A floor robot's removable bin, built 100,000 times a year, needs an upper frame that closes its water chamber on the left and leaves its dust chamber open to a hinged lid. From the robot's centre and the floor, y forward, it sits on the bin's rim at z 64, under roof ribs at z 69.5; the lid's underside is at z 67.3 with a seal that needs a face 2 mm lower, its 2 mm hinge pins lie at y −69.4, z 66.7 and reach out to x ±125 from knuckles that end at x ±120.6, and its two snap arms, at x ±29 and y −157, catch at z 56.5 with 10 N each. Water enters by a 14 mm plug at (−104, −120) and air must replace it as it is used, through an 8 mm stick-on vent membrane that holds the water back, a pump 18 mm across ends at z 64 at (101.5, −86.5), and a latch 43.6 mm wide rises through the rear edge and holds the bin in the robot by hooks that bear forward on the frame at y −158.5. A filter box, from x −59 to 86, must lift out through the dust opening.

One moulding has to be tank roof, lid frame and hinge. I choose PC, injection moulded: it is tough enough for the snap edges and clear enough to show the water.

The frame is 2.6 mm thick. Over the water behind y −100 it rises as a dome to z 69.3 with a 1.9 mm skin, which adds 3.4 mm of depth to the tank there; ahead of that the lid needs the room, and the flat frame is the tank's roof. Round the dust opening a rebate 4.6 mm wide lies at z 65.3, the 2 mm below the lid that its seal needs.

Two ribs, 1.9 × 5.5 mm, hang down 7.5 mm to z 56.5 for the lid's arms. Even if the 10 N pushed sideways at the tip, bending would give 10 × 7.5 / 3.3 = 23 MPa in the rib, under half of PC's yield stress. The rebate's floor, from which the ribs hang, is weaker, as it is only 1.3 mm thick: over the rib's 5.5 mm alone it would see 10 × 8.15 / 1.55 = 53 MPa, still under the yield stress of about 60 MPa, and the floor beside each rib shares the load. The plug's seat is sunk 1.6 mm, and a scoop beside it lets a finger under the plug's tab. A 2 mm hole in the dome lets air in, and the vent membrane is stuck under it.

A short ring below locates the pump, lugs at the front corners hold the hinge pins, and a tongue centres the frame for welding to the bin. An ultrasonic weld would not close a flat joint face watertight, so the frame has an energy director on its underside, a pointed ridge 0.6 mm wide and 0.5 mm high. It runs along the bin's rim, all round the water chamber and along the walls that part latch and pump from the dust. Its section of 0.15 mm² melts to a film of 0.15 / 2 = 0.08 mm on the 2 mm walls, which leaves the dome clear of the roof ribs.

The model, in CadQuery:

```python
"""Bin top."""

import math
import cadquery as cq

SIDES = (1, -1)  # right, left
DRAFT = 1
RIB_DRAFT = 0.5
BODY_R, LEAN = 175, 2
SKIRT_Z = 22
FLANGE_Z1 = 26.5
BIN_HALF = 126
BIN_Z1 = 64
BIN_TOP_Z = 69.3
DIVIDER_X = -74.5
LATCH_HALF = 21.8
FILTER_BOX = (-59, 86, 45, 63.5)
BIN_Y = -72
BIN_WALL = 2.2
FRAME_Z = 66.6
LID_Z = 67.3
KNUCKLE_R = 2.6
KNUCKLE_W = 8
HINGE_X = 121
LID_FRONT_Y = -74.2
HINGE_Y, HINGE_Z = BIN_Y + KNUCKLE_R, BIN_TOP_Z - KNUCKLE_R
LATCH_Y1 = -154.1
LATCH_EARS = 24.2
HOOK_Y = -158.5
HOOK_PLAY = 0.15
HINGE_SEAT = 1.99
CATCH_X = LATCH_EARS + 5
CATCH_Y = (-159.8, -154.3)
CATCH_Z = 56.5
REBATE_W = 4.6
TANK_VENT = (-116, -107.5)
DOME_Z = BIN_TOP_Z - 1.9
LIP_GAP = 2
PLUG_HEADING, PLUG_TAB_R, PLUG_TAB_W, PLUG_SCOOP, PLUG_SCOOP_R, PLUG_SCOOP_Z = -45, 19, 10, (16.5, 21.5), 6.5, 64.7
DIVIDER = [(DIVIDER_X, -180), (DIVIDER_X, -135), (-104, -100)]
PUMP = (101.5, -86.5)
PUMP_BAY = (89, -98.5)
FILLER = (-104, -120)
FILLER_D = 14
RIDGE_W, RIDGE_H = 0.6, 0.5  # energy director


def tan(angle):
    return math.tan(math.radians(angle))


def polar(r, angle, x=0, y=0):
    return x + r * math.cos(math.radians(angle)), y + r * math.sin(math.radians(angle))


def rim(z):
    """Radius of the leaning side wall at a height."""
    return BODY_R - (z - SKIRT_Z) * tan(LEAN)


def prism(points, start, end, draft=0):
    """Extrudes an outline upward: full size at start, narrowing by the draft toward end."""
    sketch = cq.Workplane(origin=(0, 0, start)).polyline(points).close()
    return sketch.extrude(end - start, taper=draft) if draft else sketch.extrude(end - start)


def block(x0, x1, y0, y1, z0, z1):
    return cq.Workplane(origin=(x0, y0, z0)).box(x1 - x0, y1 - y0, z1 - z0, centered=False)


def lathe(points):
    """Revolves an outline (r, z) about the upright axis."""
    return cq.Workplane("XZ").polyline(points).close().revolve(360, (0, 0, 0), (0, 1, 0))


def bin_block(z0, z1):
    """The bin's outside: the body's cone, two drafted sides and a flat front with chamfered corners."""
    body = (
        cq.Workplane("XZ", origin=(0, BIN_Y, 0))
        .polyline([(-BIN_HALF, FLANGE_Z1), (BIN_HALF, FLANGE_Z1), (BIN_HALF - 0.6, BIN_TOP_Z + 1), (0.6 - BIN_HALF, BIN_TOP_Z + 1)])
        .close()
        .extrude(BODY_R + 5 + BIN_Y)
        .intersect(lathe([(0, z0), (rim(z0), z0), (rim(z1), z1), (0, z1)]))
    )
    for s in SIDES:
        body = body.cut(prism([(s * (BIN_HALF - 1.5), BIN_Y), (s * BIN_HALF, BIN_Y), (s * BIN_HALF, BIN_Y - 3)], z0, z1))
    return body


def bin_plan(half, r, front, z0, z1):
    disc = cq.Workplane(origin=(0, 0, z0)).circle(r).extrude(z1 - z0)
    return disc.intersect(block(-half, half, -BODY_R - 5, front, z0, z1))


def left_of_divider(shift, front, left=-140):
    """The tank's side of the divider; shift moves the line toward the dust."""
    (x0, y0), (x1, y1), (x2, y2) = DIVIDER
    if front > y2:
        edge = [(x2 + shift, y2 + shift * 0.36), (x2 + shift, front), (left, front)]
    else:
        edge = [(x2 + shift / 2, y2 + shift), (left, y2 + shift)]
    return [(left, y0), (x0 + shift, y0), (x1 + shift, y1 + shift * 0.36), *edge]


def dust_opening():
    (_, y0), (x1, y1), (x2, y2) = DIVIDER
    points = [
        (x2 + 6, BIN_Y - 8), (FILTER_BOX[1] + 1, BIN_Y - 8), (FILTER_BOX[1] + 1, y2 - 3), (BIN_HALF - 6.5, y2 - 3),
        (BIN_HALF - 6.5, y0), (CATCH_X, y0), (CATCH_X, LATCH_Y1 + 5), (-CATCH_X, LATCH_Y1 + 5), (-CATCH_X, y0),
        (x1 + 6, y0), (x1 + 6, y1 + 2), (x2 + 6, y2 + 2),
    ]
    return cq.Sketch().polygon([*points, points[0]]).circle(BODY_R - 7.5, mode="i").vertices().fillet(5)


def tank_dome(inset, z0, z1, draft):
    """The hollow of the raised part of the top, over the water chamber."""
    r = rim(BIN_Z1) - inset
    outline = left_of_divider(-0.4 - inset, DIVIDER[2][1], inset + 0.5 - BIN_HALF)
    return prism(outline, z0, z1, draft).intersect(lathe([(0, z0), (r, z0), (r - (z1 - z0) * tan(draft), z1), (0, z1)]))


def at_plug(z):
    """A workplane about the filler's centre, with x toward the plug's tab."""
    return cq.Workplane(cq.Plane((*FILLER, z), (*polar(1, PLUG_HEADING), 0), (0, 0, 1)))


def plug_slot(x0, x1, r, z):
    return at_plug(z).center((x0 + x1) / 2, 0).slot2D(x1 - x0 + 2 * r, 2 * r)


def plug_outline(grow, start, end):
    """The plug's flange with its tab, about the filler's centre."""
    tab = (
        at_plug(start)
        .center(PLUG_TAB_R / 2, 0)
        .rect(PLUG_TAB_R + 2 * grow, PLUG_TAB_W + 2 * grow)
        .extrude(end - start)
        .edges("|Z")
        .fillet(3 + grow)
    )
    return at_plug(start).circle((FILLER_D + 5) / 2 + grow).extrude(end - start).union(tab)


def ridge(places):
    """An energy director under the frame, straight from place to place."""
    bars = []
    for (x0, y0), (x1, y1) in zip(places, places[1:]):
        plane = cq.Plane((x0, y0, BIN_Z1), (y0 - y1, x1 - x0, 0), (x1 - x0, y1 - y0, 0))
        section = cq.Workplane(plane).polyline([(-RIDGE_W / 2, 0), (0, -RIDGE_H), (RIDGE_W / 2, 0)]).close()
        bars.append(section.extrude(math.hypot(x1 - x0, y1 - y0)))
    return bars


plug_seat = BIN_TOP_Z - 1.6
raised = bin_block(FRAME_Z, BIN_TOP_Z).intersect(prism(left_of_divider(-0.4, DIVIDER[2][1]), FRAME_Z, BIN_TOP_Z))
part = bin_block(BIN_Z1, FRAME_Z).union(raised)
part = part.cut(tank_dome(2, BIN_Z1 - 0.1, DOME_Z, 2))

# The plug's seat, and a scoop that lets a finger under its tab
near, far = PLUG_SCOOP
seat_top = BIN_TOP_Z - 1
part = (
    part.union(at_plug(seat_top).circle((FILLER_D + 7.5) / 2).extrude(plug_seat - 2 - seat_top))
    .union(plug_slot(0, near, PLUG_SCOOP_R + 1, seat_top).extrude(plug_seat - 2 - seat_top))
    .union(plug_slot(near, far, PLUG_SCOOP_R + 1.7, seat_top).extrude(PLUG_SCOOP_Z - 1.7 - seat_top, taper=DRAFT))
    .cut(plug_outline(0.25, BIN_TOP_Z + 0.1, plug_seat))
    .cut(plug_slot(near, far, PLUG_SCOOP_R, BIN_TOP_Z + 0.1).extrude(PLUG_SCOOP_Z - BIN_TOP_Z - 0.1, taper=5))
    .cut(cq.Workplane(origin=(*FILLER, BIN_Z1)).circle(FILLER_D / 2).extrude(BIN_TOP_Z - BIN_Z1))
    .cut(cq.Workplane(origin=(*TANK_VENT, DOME_Z)).circle(1).extrude(BIN_TOP_Z - DOME_Z))
)

opening = cq.Workplane(origin=(0, 0, BIN_Z1 - 1)).placeSketch(dust_opening()).extrude(FRAME_Z - BIN_Z1 + 2)
rebate = (
    opening.faces(">Z")
    .wires()
    .toPending()
    .offset2D(REBATE_W)
    .extrude(LID_Z - LIP_GAP - (FRAME_Z + 1), combine=False)
)
part = (
    part.cut(rebate)
    .cut(opening)
    .cut(block(-LATCH_HALF - 0.5, LATCH_HALF + 0.5, -BODY_R, HOOK_Y + HOOK_PLAY, BIN_Z1 - 1, FRAME_Z + 1))
)
part = part.union(cq.Workplane(origin=(*PUMP, BIN_Z1 + 0.5)).circle(21 / 2).circle(18.3 / 2).extrude(-2.5))
for s in SIDES:  # the lid's catches hook under these
    part = part.union(
        cq.Workplane(origin=(s * (CATCH_X - 1.9 / 2), sum(CATCH_Y) / 2, BIN_Z1))
        .rect(1.9, CATCH_Y[1] - CATCH_Y[0])
        .extrude(CATCH_Z - BIN_Z1, taper=RIB_DRAFT)
    )

tongue_z = BIN_Z1 - 1.2
tongue = (
    bin_plan(BIN_HALF - 0.6 - BIN_WALL, rim(BIN_Z1) - BIN_WALL - 0.1, PUMP_BAY[1] - 3, tongue_z, BIN_Z1)
    .cut(bin_plan(BIN_HALF - 1.8 - BIN_WALL, rim(BIN_Z1) - BIN_WALL - 1.3, 0, tongue_z, BIN_Z1))
    .cut(prism(left_of_divider(2, 0), tongue_z, BIN_Z1))
    .cut(block(-LATCH_EARS - 4, LATCH_EARS + 4, -200, 200, tongue_z, BIN_Z1))
)
part = part.union(tongue)

# The energy director follows the middle of the bin's walls: round the rear, broken at the latch, then front and sides, divider, pump and latch
side, front, back = BIN_HALF - 1.6, BIN_Y - 1, rim(BIN_Z1) - 1
latch_x, latch_y = LATCH_EARS + 1.5, LATCH_Y1 + 1.5
pump_x, pump_y = PUMP_BAY
side_end, divider_end, latch_end = [-math.sqrt(back**2 - x**2) for x in (side, DIVIDER_X, latch_x)]
rear = (
    lathe([(back - RIDGE_W / 2, BIN_Z1), (back, BIN_Z1 - RIDGE_H), (back + RIDGE_W / 2, BIN_Z1)])
    .intersect(block(-side, side, -BODY_R, pump_y, BIN_Z1 - 1, BIN_Z1 + 1))
    .cut(block(-latch_x, latch_x, -BODY_R - 1, latch_y, BIN_Z1 - 1, BIN_Z1 + 1))
)
part = part.union(rear)
for bar in [
    *ridge([(-side, side_end), (-side, front), (side, front), (side, side_end)]),
    *ridge([(DIVIDER_X, divider_end), *DIVIDER[1:], (DIVIDER[2][0], front)]),
    *ridge([(pump_x - 1, front), (pump_x - 1, pump_y), (pump_x, pump_y - 1), (side, pump_y - 1)]),
    *ridge([(-latch_x, latch_end), (-latch_x, latch_y), (latch_x, latch_y), (latch_x, latch_end)]),
]:
    part = part.union(bar)

knuckle_y0, knuckle_y1 = LID_FRONT_Y - 2, HINGE_Y + KNUCKLE_R
for s in SIDES:
    # A hinge's eye, with its arm back to the frame
    knuckle = (
        cq.Workplane("YZ", origin=(s * HINGE_X, (knuckle_y0 + knuckle_y1) / 2, HINGE_Z))
        .rect(knuckle_y1 - knuckle_y0, 2 * KNUCKLE_R)
        .extrude(s * (BIN_HALF - 1 - HINGE_X))
        .edges("|X and >Y")
        .fillet(KNUCKLE_R - 0.1)
    )
    x0, x1 = sorted((s * (HINGE_X - KNUCKLE_W - 0.5), s * HINGE_X))
    part = (
        part.union(knuckle)
        .cut(block(x0, x1, BIN_Y - 0.4, BIN_Y + 1, BIN_Z1 - 0.1, FRAME_Z + 0.1))
        .cut(
            cq.Workplane("YZ", origin=(s * (HINGE_X - 0.1), HINGE_Y, HINGE_Z))
            .circle(HINGE_SEAT / 2)
            .extrude(s * (BIN_HALF + 1 - HINGE_X + 0.1))
        )
    )

result = part
```
